An upright pin joins a folding drone arm to the body. It passes a brass bush in each of two cheeks and the arm's plastic eye between them, all bored 8.1 mm. Each bush has a round recess in its outer face, 13.5 mm wide and 2.5 mm deep, and the two recess floors are 49 mm apart. A flat cover may lie directly over the upper recess; below, there is 15 mm of free height. The arm swings by hand a few times a day. While unlocked it tilts the pin with 10 N m. Dealers must be able to take the pin out with hand tools after years of spray chemicals. The yearly quantity is 8,000.

Corrosion decides the material: a rusted pin might never come out, so it must be stainless. The 303 first chosen turns freely, but the sulphur that makes it do so also lets it pit in chlorides, which many sprays and fertilisers carry, and most of all in wet gaps such as these bores. Before the pin is made, the material must change to 316. That turns more slowly and galls more readily in a stainless nut, so the thread gets anti-seize paste. The shank is 8 mm, a running fit in the 8.1 mm bores. With the bushes about 46 mm apart, 10 N m puts some 220 N on each end, only 4 MPa of shear.

The head is 13 mm across and 2.4 mm high, so it sinks into the recess and stays under the cover. A 1.5 mm slot holds it while the nut is turned. At the other end the shank stops at 48.8 mm, 0.2 mm short of the recess floor. The washer therefore lands on the bush rather than on the shank, and the nut nips the cheeks. The M6 end is 11 mm long and takes washer and lock nut; 2 mm of it is a relief for the threading tool.

The model, in CadQuery:

```python
"""Hinge pin. Origin under the head. The shank ends just inside the lower cheek, so that the nut nips the cheeks."""

import cadquery as cq

PIN_D = 8
PIN_HEAD_D = 13
PIN_HEAD = 2.4
PIN_THREAD = 6
PIN_THREAD_LENGTH = 11
PIN_SLOT = (1.5, 1.2)
CHEEK = 24.5
PIN_SHANK = 2 * CHEEK - 0.2

shank, r, t = PIN_SHANK, PIN_D / 2, PIN_THREAD / 2
pin = (
    cq.Workplane("XZ")
    .polyline([
        (0, PIN_HEAD),
        (0, -shank - PIN_THREAD_LENGTH),
        (t - 0.7, -shank - PIN_THREAD_LENGTH),
        (t, -shank - PIN_THREAD_LENGTH + 0.7),
        (t, -shank - 2),
        (t - 0.7, -shank - 2),
        (t - 0.7, -shank),
        (r - 0.4, -shank),
        (r, -shank + 0.4),
        (r, 0),
        (PIN_HEAD_D / 2, 0),
        (PIN_HEAD_D / 2, PIN_HEAD),
    ])
    .close()
    .revolve(360, (0, 0, 0), (0, 1, 0))
)
slot = cq.Workplane("XY", origin=(0, 0, PIN_HEAD)).box(PIN_HEAD_D + 1, PIN_SLOT[0], 2 * PIN_SLOT[1])

result = pin.cut(slot)
```
